Under a robot's rotating camera mast, a slip ring and an encoder reader must be held below the spindle. Datum: the pan axis at the underside of the mast's base; y is level, z is up.

- The base has two M4 threads at x = ±12, y = -59.
- Slip ring: 45 g, body 22 mm across, hanging through its support on the pan axis. It stands on three soft mounts with M3 studs on a 34 mm circle, the first toward +y. Their feet belong at z = -58, and the body may float 1.5 mm sideways.
- Reader: 8 g, standing at z = -58, with M3 threads from below at x = ±6, y = -27. It reads a 41 mm ring across a 1 mm gap.
- A gear of 62 mm diameter turns about the axis between z = -24 and -16.
- All of it must pass a round opening of 152 mm.
- Dry interior; 200 a year.

The parts weigh little, so what counts is reaching round the gear to a shelf 58 mm lower. A Z folded from 2 mm 5052-H32, 44 mm wide, does it in one piece and needs no tool of its own at 200 a year.

The upper tab lies flat against the base with two 4.5 mm holes. The web stands at y = -44, so its face is 12 mm clear of the gear. The shelf runs on to y = 22, just past the farthest mount. The tab's corners lie 71.5 mm from the axis and pass the 76 mm radius of the opening.

Two folds cannot place a slip ring exactly on an axis. The shelf therefore has a 25 mm hole round the 22 mm body: 1.5 mm free on every side, and the soft mounts take up the error. The reader's holes are 3.4 mm for M3, which leaves a little play to set the gap.

CAD program (build123d, mm):

```python
"""Ring bracket."""

import math
from build123d import *

SHEET = 2
BRACKET_W, BRACKET_Y, BRACKET_DROP, BRACKET_TAB, BRACKET_NOSE = 44, -44, 60, 24, 22
BRACKET_SCREWS, READER_SCREWS = [(-12, -59), (12, -59)], [(-6, -27), (6, -27)]
SLIP_D, SLIP_PCD, SLIP_FLOAT = 22, 34, 1.5  # the slip ring floats on three soft mounts and follows the spindle
CLEAR = {3: 3.4, 4: 4.5, 5: 5.5, 6: 6.6, 8: 9}
DOWN = (Align.CENTER, Align.CENTER, Align.MAX)
FLIP = Rot(180, 0, 0)


def spots(points, z=0, flip=False, frame=Location()):
    """Places on a face that looks along +z, or along -z if flipped."""
    return [frame * Pos(x, y, z) * (FLIP if flip else Location()) for x, y in points]


def ring_of(d, count, start=0):
    return [(d / 2 * math.cos(a), d / 2 * math.sin(a)) for a in (math.radians(start + 360 * k / count) for k in range(count))]


def drill(d, depth, mouth=0):
    """A hole at the current places, with a 90 degree mouth of that diameter."""
    Cylinder(d / 2, depth, align=DOWN, mode=Mode.SUBTRACT)
    if mouth:
        Cone(d / 2, mouth / 2, (mouth - d) / 2, align=DOWN, mode=Mode.SUBTRACT)


def folded(points, t, plane, r=None):
    """The section of a sheet whose middle runs through the points, bent with an inside radius r."""
    with BuildSketch() as sketch:
        with BuildLine() as middle:
            FilletPolyline(*points, radius=(r or t) + t / 2)
        path = middle.wire()
        sweep(Plane(path @ 0, x_dir=(path % 0).cross(Vector(0, 0, 1)), z_dir=(0, 0, 1)) * Edge.make_line((-t / 2, 0), (t / 2, 0)), path)
    return plane * sketch.sketch


SLIP_SCREWS = ring_of(SLIP_PCD, 3, 90)

m = SHEET / 2
with BuildPart() as bracket:
    extrude(folded([(BRACKET_Y - BRACKET_TAB, -m), (BRACKET_Y, -m), (BRACKET_Y, m - BRACKET_DROP), (BRACKET_NOSE, m - BRACKET_DROP)], SHEET, Plane.YZ), amount=BRACKET_W / 2, both=True)
    with Locations(*spots(BRACKET_SCREWS)):
        drill(CLEAR[4], SHEET)
    with Locations(*spots(READER_SCREWS + SLIP_SCREWS, -BRACKET_DROP, True)):
        drill(CLEAR[3], SHEET)
    with Locations(Pos(0, 0, -BRACKET_DROP) * FLIP):
        drill(SLIP_D + 2 * SLIP_FLOAT, SHEET)

result = bracket.part
```
